This piece closes the back of a toy's gearbox and hangs it in the body. Coordinates: x sideways, y backward from the pedestal axis, z above the floor, mm.

- Gearbox: back face y = −3; 2.3 screws at (±9.1, 44.2) and (±26.2, 92.6).
- Body posts, 4.7 across, start at y = 7.4, at (±30.4, 99.6).
- Support 2 mm pins at (0, 93.5), ending at y = 7.4, and (11.5, 80.3), ending at 8.8. Their gears end at y = 5.7.
- Upright gear on x = y = 0: hub 5.6 across, z 43 to 48, needs a rear half-bearing; its top, z = 51, must stay down.
- Slider, moving 6 down: backs at y = −0.2 (z 110 to 117) and 2.7 (z 59 to 74).
- Keep in: a spring in the slider, back at y = 2.6; a 5.7 shaft head below it; springs at x = ±19.8, back at y = 1.6, z 82 to 102.
- Lead prongs behind, from y = 7.7. The gearbox's lower end rests on a body rib, 10 wide, at y = 7.45, z = 66.7.
- 30 N upward. 200,000 yearly.

Many parts must be held from behind, at different depths, in one closing move. A flat ABS plate, 1.5 mm thick between y = 5.9 and 7.4, fits between gears and lead prongs, and ribs reach forward from it to each part. All features run fore and aft, so the injection mould needs no slide.

- Four posts, 8.9 mm long, reach the gearbox and carry its screws.
- Two hollowed ribs form the half-bearing, 5.8 mm across, and a third stands 0.2 mm above the gear.
- Cross ribs stop 0.25 mm behind the slider. An upright rib in the middle keeps the spring in and passes 0.1 mm behind the shaft's head.
- A rib stands 0.2 mm behind each outer spring.
- Pin holes are 2.08 mm with lead-ins. The longer pin passes through a boss that lengthens its support by 1.2 mm. The shorter one ends level with the plate's back, and its boss only closes the hole.

Two ears carry the gearbox. Collars 1.2 mm deep fit over the body posts, so the 30 N does not rest on screw shanks alone.

CAD program (build123d, mm):

```python
"""Retaining plate. Its two ears carry the gearbox on the posts of the torso's rear half."""

import math
from itertools import accumulate
from build123d import *

LEFT, RIGHT = 1, -1  # signs of x
S = "smooth"  # an outline's point is (u, v): a corner, (u, v, radius), or (u, v, S): on a smooth curve
DRAFT = 1
PIN_DRAFT = 0.6
LEAD_IN = 0.4  # on bores, posts and pin holes
FAR = 45  # beyond the part, for cuts that run through
CLEAR_D = 2.6
BOSS_D = 4.7
SHOULDER = (44, 113)
ARM_PIN_D = 3
SHAFT_HEX = 3.1
STROKE = 6
SHOULDER_LIFT = 35
SHOULDER_PIN = (SHOULDER[0] - STROKE / math.sin(math.radians(SHOULDER_LIFT)), SHOULDER[1])
MODULE = 0.5
CROWN_MODULE = 0.8
SPIN_CROWN_TEETH = 15
PINION_TEETH = 9
CLUTCH_TEETH = 45
THIRD_TEETH = 49
CAM_PINION_TEETH = 10
CAM_TEETH = 60
SECOND_ANGLE = 81.5
THIRD_ANGLE = 49
SPIN_AT = (0, 56)
PIN_HOLE_D = 2.08
PIN_BOSS_D = 4.4
PLATE_Y = (-4.6, -3)
SLIDER_Y = (-2.8, -0.2)
COVER_Y = (5.9, 7.4)
CASE_FOOT = (12.4, 41)
CASE_SCREWS = [(-9.1, 44.2), (9.1, 44.2), (-26.2, 92.6), (26.2, 92.6)]
MOUNT_SCREWS = [(-30.4, 99.6), (30.4, 99.6)]
STEM_W = 15
SPRING_X = 19.8
SPRING_Y = -0.6
SPRING_D = 4.4
SPRING_Z = (81.8, 101.8)


def toward(start, distance, angle):
    return start[0] + distance * math.cos(math.radians(angle)), start[1] + distance * math.sin(math.radians(angle))


def pitch_r(teeth, module=MODULE):
    return module * teeth / 2


SECOND_AT = toward(SPIN_AT, pitch_r(PINION_TEETH + CLUTCH_TEETH), SECOND_ANGLE)
THIRD_AT = toward(SECOND_AT, pitch_r(PINION_TEETH + THIRD_TEETH), THIRD_ANGLE)
CAM_ANGLE = math.degrees(math.acos(-THIRD_AT[0] / pitch_r(CAM_PINION_TEETH + CAM_TEETH)))
CAM_AT = toward(THIRD_AT, pitch_r(CAM_PINION_TEETH + CAM_TEETH), CAM_ANGLE)
SPIN_CROWN_R = pitch_r(SPIN_CROWN_TEETH, CROWN_MODULE)
SHAFT_GEAR_Z = SPIN_AT[1] - SPIN_CROWN_R
SADDLE_Z = (SHAFT_GEAR_Z - 6.8, SHAFT_GEAR_Z - 2)
CUT = Mode.SUBTRACT


def both(half, x=0):
    """The whole of an outline that is symmetric about x, from its half."""
    points = [*half, *((-p[0], *p[1:]) for p in reversed(half) if p[0])]
    level = lambda k: len(points[k]) == 2 and not points[k][0] and points[k - 1][1] == points[k][1]
    return [(p[0] + x, *p[1:]) for k, p in enumerate(points) if not level(k)]


def oblong(u, v, w, h, r=0):
    return [(u + a * w / 2, v + b * h / 2, *([r] if r else [])) for a, b in ((-1, -1), (1, -1), (1, 1), (-1, 1))]


def turn_at(points, k, closed=True):
    """The directions into and out of a point."""
    before, here, after = (Vector(*points[i % len(points) if closed else min(max(i, 0), len(points) - 1)][:2]) for i in (k - 1, k, k + 1))
    into, out = here - before, after - here
    return (into if into.length else out).normalized(), (out if out.length else into).normalized()


def shifted(points, by, closed=True):
    """The points moved square to their line, to its right."""
    moved = []
    for k, p in enumerate(points):
        into, out = turn_at(points, k, closed)
        step = Vector(into.Y + out.Y, -into.X - out.X) * (by / (1 + into.dot(out)))
        kind = [max(p[2] + math.copysign(1, into.cross(out).Z) * by, 0.1)] if p[2:] and p[2] != S else p[2:]
        moved.append((p[0] + step.X, p[1] + step.Y, *kind))
    return moved


def outline(points, at, grow=0, along="y"):
    """A closed wire, square to the axis named, larger all round by grow."""
    area = sum(a[0] * b[1] - a[1] * b[0] for a, b in zip(points, points[1:] + points[:1]))
    first = next((k for k, p in enumerate(points) if S not in p), 0)
    drawn = points[first:] + points[:first + 1]
    points = shifted(drawn[:-1], grow if area > 0 else -grow)
    place = lambda p: Vector(*{"x": (at, p.X, p.Y), "y": (p.X, at, p.Y), "z": (p.X, p.Y, at)}[along])
    runs = [0, *accumulate(math.dist(a[:2], b[:2]) for a, b in zip(drawn, drawn[1:]))]
    if S in points[0]:
        return Wire([Edge.make_spline([place(Vector(*p[:2])) for p in points], periodic=True, parameters=runs)])
    edges, run = [], []
    for k in range(len(points) + 1):
        p = points[k % len(points)]
        start = end = Vector(*p[:2])
        if p[2:] and p[2] != S:
            into, out = turn_at(points, k)
            half = math.radians(into.get_angle(out)) / 2
            middle = start + (out - into).normalized() * p[2] * (1 / math.cos(half) - 1)
            start, end = start - into * p[2] * math.tan(half), end + out * p[2] * math.tan(half)
        run.append(place(start))
        if S in p:
            continue
        if k:
            edges.append(Edge.make_line(*run) if len(run) == 2 else Edge.make_spline(run, parameters=runs[k + 1 - len(run):k + 1]))
        if p[2:] and k < len(points):
            edges.append(Edge.make_three_point_arc(place(start), place(middle), place(end)))
        run = [place(end)]
    return Wire(edges)


def prism(points, start, end, grow=0, draft=0, along="y"):
    """An outline drawn from start to end. A positive draft narrows it on the way."""
    first = outline(points, start, grow, along)
    if not draft:
        return Solid.extrude(Face(first), Vector(*((end - start) * (along == a) for a in "xyz")))
    return Solid.make_loft([first, outline(points, end, grow - abs(end - start) * math.tan(math.radians(draft)), along)], ruled=True)


def rod(at, d, start, end, draft=0):
    """A round pin along y through (x, z), d across at its start. A positive draft narrows it."""
    plane, length = Plane((at[0], start, at[1]), x_dir=(0, 0, 1), z_dir=(0, end - start, 0)), abs(end - start)
    return Solid.make_cone(d / 2, d / 2 - length * math.tan(math.radians(draft)), length, plane) if draft else Solid.make_cylinder(d / 2, length, plane)


def lead_in(at, d, y, way):
    """A cutter for the chamfer of a hole that opens at y, and runs on toward +y (way 1) or -y."""
    return rod(at, d + 2 * LEAD_IN + 0.2, y - way * 0.1, y + way * (LEAD_IN + 0.1), 45)


def joined(shapes):
    return Compound(list(shapes))


def tube(d, start, end, draft=0):
    """A round body on the z axis, d across at its start. A positive draft narrows it."""
    return rod((0, 0), d, start, end, draft).rotate(Axis.X, 90)


SHAFT_HUB_D, SHAFT_GEAR_FACE = 5.6, (SHAFT_GEAR_Z - 1.8, SHAFT_GEAR_Z + 1)
FINGER_Z = SHOULDER_PIN[1] + ARM_PIN_D / 2
BAR_Z = (FINGER_Z - 5, FINGER_Z + 2.6)
RAIL_Y = 2.7
RAIL_TOP = 74.5


def saddles(start, end):
    """Two ribs that hold half of the shaft gear's hub."""
    ribs = [prism(oblong(0, z, SHAFT_HUB_D + 3.6, 1.3), start, end, draft=PIN_DRAFT) for z in (SADDLE_Z[0] + 0.65, SADDLE_Z[1] - 0.65)]
    return joined(ribs).cut(tube(SHAFT_HUB_D + 0.2, SADDLE_Z[0] - 1, SADDLE_Z[1] + 1)).solids()


RETAINER = [(0, CASE_FOOT[1]), (*CASE_FOOT, 3), (CASE_FOOT[0], 47.4, 2), (8, 51, 3), (8, 68, 3), (23.4, 79, 3), (23.4, 88, 2), (29.2, 90, 2), (34.4, 97, 3), (34.4, 103.6, 3.6), (24.4, 103.6, 1),
            (20, 111.6, 2), (0, 111.6)]

inner, outer = COVER_Y
keeper, rib_top = SHAFT_GEAR_FACE[1] + 0.85, 77.3
with BuildPart() as plate:
    add(prism(both(RETAINER), inner, outer))
    add([rod(at, BOSS_D + 0.3, inner, PLATE_Y[1], PIN_DRAFT) for at in CASE_SCREWS])
    add([*saddles(inner, 0), *(rod(at, PIN_BOSS_D, inner, outer + 1.2, DRAFT) for at in (CAM_AT, THIRD_AT)), *(rod(at, BOSS_D + 2.7, outer, outer + 1.2, DRAFT) for at in MOUNT_SCREWS)])
    add(prism(oblong(0, keeper, 7, 1.3), inner, SHAFT_HEX / 2 + 0.5, draft=PIN_DRAFT))  # keeps the shaft gear down
    add([prism(oblong(0, z, w, 1.3), inner, y + 0.25, draft=PIN_DRAFT) for z, w, y in ((BAR_Z[0] + 0.9, 30, SLIDER_Y[1]), (RAIL_TOP - STROKE - 0.8, STEM_W, RAIL_Y))])  # keep the slider against the gearbox
    add(prism(oblong(0, (keeper + rib_top) / 2, 1.3, rib_top - keeper), inner, RAIL_Y + 0.25, draft=PIN_DRAFT))  # keeps the saver spring in its window, and guides the shaft's head
    add([prism(oblong(hand * SPRING_X, sum(SPRING_Z) / 2, 1.3, 20), inner, SPRING_Y + SPRING_D / 2 + 0.2, draft=PIN_DRAFT) for hand in (LEFT, RIGHT)])
    add([*(rod(at, CLEAR_D - 0.1, outer + 1, PLATE_Y[1] - 1, -PIN_DRAFT) for at in CASE_SCREWS), rod(CAM_AT, PIN_HOLE_D, 0, outer + 0.15), rod(THIRD_AT, PIN_HOLE_D, 0, FAR)], mode=CUT)
    add([lead_in(at, PIN_HOLE_D - 0.2, inner, 1) for at in (CAM_AT, THIRD_AT)], mode=CUT)
    for at in MOUNT_SCREWS:
        add([rod(at, CLEAR_D, 0, FAR), rod(at, BOSS_D + 0.2, outer, FAR), lead_in(at, BOSS_D + 0.2, outer + 1.2, -1)], mode=CUT)

result = plate.part
```
